- Upper surface of the right aileron on a 3.2 m drone.
- Datum: the hinge line's inboard end; x outboard along the hinge, y aft.
- The aileron is 600 long. Behind the hinge it is 71 deep inboard and 51 outboard, and it continues the wing's section (4.4% camber, 13.5% thick).
- A flexible hinge strip is bonded beneath, reaching 10 aft. It bends 0.4 below this part's inner face.
- The wing's own skin, 1 thick, ends at y −0.4.
- End plates, 2 thick, close both ends and cover the full section. A web stands 14.5 behind the hinge, and the lower skin joins at the trailing edge.
- Travel: 22° up, 28° down.
- Air load at 21 m/s; the hinge moment is about 0.25 N m.
- 120 right-hand pieces yearly, from simple tools.

With a web and a lower skin behind it, this part is one wall of a closed box, so a light sheet is enough. It is 1 mm ABS, vacuum-formed and trimmed; its outer face is then flush with the wing's.

The front edge is the critical one. It starts 0.4 mm behind the hinge line. At 22° up, the outer corner, 1.4 mm above the bending line, swings forward by about 0.5 mm and ends 0.15 mm past the hinge. The wing's skin is 0.4 mm ahead, so some 0.25 mm remains and the edges don't touch.

Lengthwise it runs from x 2.35 to 597.8, between the two end plates, which cover its raw edges.

At the trailing edge the skin carries a small upright land, half a wall high, so that the aileron doesn't end in a feather edge. The lower skin is bonded just ahead of it.

The model, in CadQuery:

```python
"""Aileron upper skin right.

Outboard is -X here, Y is aft and Z up; the origin lies in the wing's chord plane, 17.6 below the hinge line's inboard end.
"""

import math
import cadquery as cq

SEAM = 0.09  # each half shell stands this far off its parting plane
LE, TE = (0, 0.099), (379, -0.034)
CAMBER, THICK, WALL = 0.044, 0.135, 1
ROOT, END = 141, 1466
HINGE = 0.74
FLAP = (800, 600)
HINGE_GAP = 0.4
END_RIB = 2


def steps(a, b, count):
    return [a + (b - a) * k / (count - 1) for k in range(count)]


def edges_at(u):
    """Leading and trailing edge of the skin's inner face."""
    return LE[0] + LE[1] * u + WALL, TE[0] + TE[1] * u - WALL


def naca(t):
    """An upper point of the unit four-digit section; t is the root of the chord fraction."""
    f = t * t
    mean = CAMBER * (1 - ((f - 0.4) / (0.4 if f < 0.4 else 0.6)) ** 2)
    return f, mean + 5 * THICK * (0.2969 * t - 0.126 * f - 0.3516 * f ** 2 + 0.2843 * f ** 3 - 0.1036 * f ** 4)


def foil_point(le, te, t, grow):
    (f, h), a, b = naca(t), naca(t - 1e-4), naca(t + 1e-4)
    nv, nw, k = a[1] - b[1], b[0] - a[0], 1 + LE[1] ** 2
    size = math.sqrt(k * nv ** 2 + nw ** 2)
    return le + f * (te - le) + grow * k * nv / size, h * (te - le) + SEAM + grow * nw / size


def foil(le, te, grow):
    return [foil_point(le, te, t, grow) for t in steps(0, 1, 17)]


def plan_place(u, f):
    """In the chord plane, with X along a line of one chord fraction."""
    (le, te), (next_le, next_te) = edges_at(u), edges_at(u + 1)
    a, b = le + f * (te - le), next_le + f * (next_te - next_le)
    return cq.Location(cq.Plane(origin=(u, a, 0), xDir=(1, b - a, 0), normal=(0, 0, 1)))


def skin_band():
    def band(u):
        le, te = edges_at(u)
        outer, inner = foil(le, te, WALL), foil(le, te, 0)
        knots = list(range(len(outer)))
        return (
            cq.Workplane("YZ", origin=(u, 0, 0))
            .spline(outer, parameters=knots)
            .lineTo(te + WALL, SEAM + WALL / 2)
            .lineTo(te + WALL, SEAM)
            .lineTo(*inner[-1])
            .spline(inner[::-1], parameters=knots)
            .close()
            .val()
        )
    return cq.Solid.makeLoft([band(u) for u in steps(ROOT + SEAM, END - SEAM, 5)])


def flap_skin():
    """A control surface's skin, with X along its hinge."""
    x0, x1 = END_RIB + 0.35, FLAP[1] - END_RIB - 0.2
    span = cq.Workplane("XY", origin=(x0, HINGE_GAP, 0)).box(
        x1 - x0, 200 - HINGE_GAP, 120, centered=(False, False, True)
    )
    place = plan_place(FLAP[0], HINGE)
    return cq.Workplane(obj=skin_band().moved(place.inverse)).intersect(span)


piece = flap_skin()

result = piece.mirror("YZ")
```
